Two of these folding blades make one drone propeller that turns anticlockwise seen from above, gives 90 N at 5,400 rpm and hovers at 30 N; 3,000 blades are needed a year. Each swings on a 7.96 mm steel bush 26 mm from the rotor's axis, between two 16 mm plastic washers with 8.2 mm between them, the upper one pressed down by a wave washer, and is flung out by its own pull. The swept radius must stay below 295 mm, because the next rotor's axis is 600 mm away, and folded blades lie side by side with their pivots 52 mm apart, outdoors and in drizzle.

A large disc saves hover power, so the tip goes to 258 mm from the pivot, or 284 mm from the rotor's axis. The twist gives about 240 mm of pitch over the outer half, ending at 7.5 degrees. The chord reaches 50 mm, or 47 mm seen from above, which leaves 5 mm between the folded blades.

At about 32 g, centred 125 mm out, the blade pulls 1.3 kN at full speed. On the 8 x 8.2 mm bearing area that is 20 MPa, which suits glass-filled nylon. Moulding gives the twisted section at no extra cost, and a gate at the root lays the fibres along the pull.

The eye is 19 mm across with an 8.2 mm hole. Its inner side takes the load and stays solid, while pockets thin the outer side so that it cools evenly. Thickness falls from 5.3 mm at the root to 1.6 mm at the tip, and a short rib stiffens the root.

The part in FreeCAD (millimetres):

```python
"""Blade CCW."""

import FreeCAD as App
import Part
from FreeCAD import Vector
from math import cos, radians, sin, tan

PIVOT_D = 8
BLADE_ROOT_D = 19
BLADE_ROOT_T = 8.2
BLADE_LAND = 0.9
BLADE_CORE, BLADE_CORE_ARC = (6.3, 7.9, 1.2), 110  # pockets on the eye's unloaded side: radii and floor
BLADE_RIB = (21, 24, 2, 4.8)  # on the back of the root: middle, length, width and top
BLADE = [  # from the pivot: x, leading edge, trailing edge, thickness, pitch angle, rise, camber; 240 mm pitch
    (3, 8, -8, 5.3, 0, 0, 0),
    (11, 9.5, -9.5, 5.3, 3, 0.1, 0),
    (22, 13.5, -14.5, 4.8, 9, 0.5, 0.4),
    (38, 19, -21, 4.3, 16, 1.1, 1.4),
    (55, 22, -25, 4, 19.5, 1.7, 2.1),
    (75, 21.5, -24.5, 3.7, 19, 2.3, 2.3),
    (105, 20, -22.5, 3.4, 16, 3.2, 2.2),
    (145, 18, -19.5, 3, 13, 4.2, 2),
    (185, 15.5, -16.5, 2.6, 10.5, 5, 1.7),
    (220, 13.5, -14, 2.2, 9, 5.5, 1.4),
    (245, 12, -12, 1.9, 8, 5.8, 1.2),
    (258, 10.5, -10.5, 1.6, 7.5, 6, 1),
]
FOIL = ((0, 0, 0), (0.25, 1.7, 1.3), (0.6, 0.9, 1.4), (1, 0, 0))  # control points: shares of the chord, the thickness and the camber


def lean(height, angle):
    return abs(height) * tan(radians(angle))


def polar(r, angle):
    return r * cos(radians(angle)), r * sin(radians(angle))


def turned(profile, start=0, arc=360):
    """Revolves (radius, height) points about Z, starting at an angle from X."""
    points = [Vector(r, 0, z) for r, z in profile]
    face = Part.Face(Part.makePolygon(points + points[:1]))
    face.rotate(Vector(0, 0, 0), Vector(0, 0, 1), start)
    return face.revolve(Vector(0, 0, 0), Vector(0, 0, 1), arc)


def posts(spots, d, root, tip, draft):
    """Round posts of diameter d at the tip; they widen toward the root by their draft."""
    post = turned([(0, root), (d / 2 + lean(tip - root, draft), root), (d / 2, tip), (0, tip)])
    return [post.translated(Vector(x, y, 0)) for x, y in spots]


def rounded_rectangle(middle, length, width, corner, z):
    x, y = length / 2 - corner, width / 2 - corner
    centres = [(x, y), (-x, y), (-x, -y), (x, -y)]
    starts = [(corner, 0), (0, corner), (-corner, 0), (0, -corner)]
    edges = []
    for i in range(4):
        cx, cy = centres[i]
        nx, ny = centres[(i + 1) % 4]
        sx, sy = starts[i]
        ex, ey = starts[(i + 1) % 4]
        edges.append(Part.makeCircle(corner, Vector(middle + cx, cy, z), Vector(0, 0, 1), 90 * i, 90 * (i + 1)))
        edges.append(Part.LineSegment(Vector(middle + cx + ex, cy + ey, z), Vector(middle + nx + ex, ny + ey, z)).toShape())
    return Part.Wire(edges)


def pad(middle, length, width, corner, root, tip, draft):
    """A drafted rib with the given sizes at its tip."""
    sections = []
    for z, grow in ((root, lean(tip - root, draft)), (tip, 0)):
        sections.append(rounded_rectangle(middle, length + 2 * grow, width + 2 * grow, corner + grow, z))
    return Part.makeLoft(sections, True, True)


def chord_point(row, y, above=0):
    """A point of a blade section, above its chord line."""
    return Vector(row[0], y, row[5] + y * tan(radians(row[4])) + above)


def foil(row, side):
    """The control points of a section's back (1) or face (-1)."""
    _, lead, trail, thickness, _, _, camber = row
    return [chord_point(row, lead + (trail - lead) * along, camber * arch + side * (BLADE_LAND + (thickness - BLADE_LAND) * swell) / 2) for along, swell, arch in FOIL]


def bezier(points):
    curve = Part.BezierCurve()
    curve.setPoles(points)
    return curve.toShape()


def make_blade_ccw():
    sections = []
    for row in BLADE:
        back, face = foil(row, 1), foil(row, -1)
        sections.append(Part.Wire([
            bezier(back),
            Part.LineSegment(back[-1], face[-1]).toShape(),
            bezier(face[::-1]),
            Part.LineSegment(face[0], back[0]).toShape(),
        ]))
    blade = Part.makeLoft(sections, True, False, False, 8)
    r, half = BLADE_ROOT_D / 2, BLADE_ROOT_T / 2
    root = turned([(0, -half), (r - 0.1, -half), (r, 0), (r - 0.1, half), (0, half)], 180)
    blade = blade.fuse(root).removeSplitter()
    inner, outer, floor = BLADE_CORE
    for side in (1, -1):
        blade = blade.cut(turned([(inner + 0.1, side * floor), (outer - 0.1, side * floor), (outer, side * half), (inner, side * half)], -BLADE_CORE_ARC / 2, BLADE_CORE_ARC))
        for post in posts([polar((inner + outer) / 2, end * BLADE_CORE_ARC / 2) for end in (1, -1)], outer - inner + 0.2, side * half, side * floor, 2):
            blade = blade.cut(post)
    blade = blade.removeSplitter()
    middle, length, width, top = BLADE_RIB
    blade = blade.fuse(pad(middle, length, width, 0.9, 2, top, 10)).removeSplitter()
    blade = blade.cut(Part.makeCylinder((PIVOT_D + 0.2) / 2, 2 * half, Vector(0, 0, -half)))
    return blade.removeSplitter()


result = make_blade_ccw()
Part.show(result)
```
